Four swinging arms carry the bin on an orchard carrier, and each needs a bearing housing at its carriage end. It turns on a 60 mm journal, in two flanged bronze bushes 65 mm outside and 40 mm long, with 2 mm flanges. Taking the journal's shoulder as datum, 3 mm of shims come first, the journal ends at 124.5 mm, and a fixed wall stands at 142.5 mm. The arm's two cheeks are 3 mm sheet, 68 mm apart over their outsides, centred at 75.5 mm. The arm pushes or pulls with 8.4 kN, and twice that on a bump, while swinging up to 25 degrees in wet dirt. Eight a year.

The bushes want to be far apart, so that a bin loaded to one side cannot rack the arm. The journal sets the limit: a sleeve 115 mm long, with both flanges, takes 119 mm and still ends just inside it.

The arm's middle lies a little outboard of the sleeve's, so the outer bush takes about two thirds of the load, or 5.6 kN. On 60 x 40 mm that is 2.3 MPa, and under 5 on a bump. The pressure alone would wear them slowly, but nothing seals their ends, and wet grit will get in and wear them faster. Feel each arm for play every season, and press in new bushes when it grows.

I turn it from S235 tube, 89 mm outside. Its 12 mm wall is stiff enough to be welded to both thin cheeks and still leave metal for boring. The 65 mm bore is finished after welding, in one setting, so that the bushes line up. Chamfers of 1 mm at the ends help press them in.

The model, in CadQuery:

```python
"""Arm sleeve.

z runs outboard from the sleeve's inboard end, which stands 5.5 from the journal's shoulder: 3 of shims, 0.5 of play and a flange of 2.
"""

import cadquery as cq

SLEEVE_D = 89
SLEEVE_BORE = 65
SLEEVE_L = 115


# A tube on z = 0, with a lead-in at both ends.
result = (
    cq.Workplane("XY")
    .circle(SLEEVE_D / 2)
    .circle(SLEEVE_BORE / 2)
    .extrude(SLEEVE_L)
    .faces("<Z or >Z")
    .edges()
    .chamfer(1)
)
```
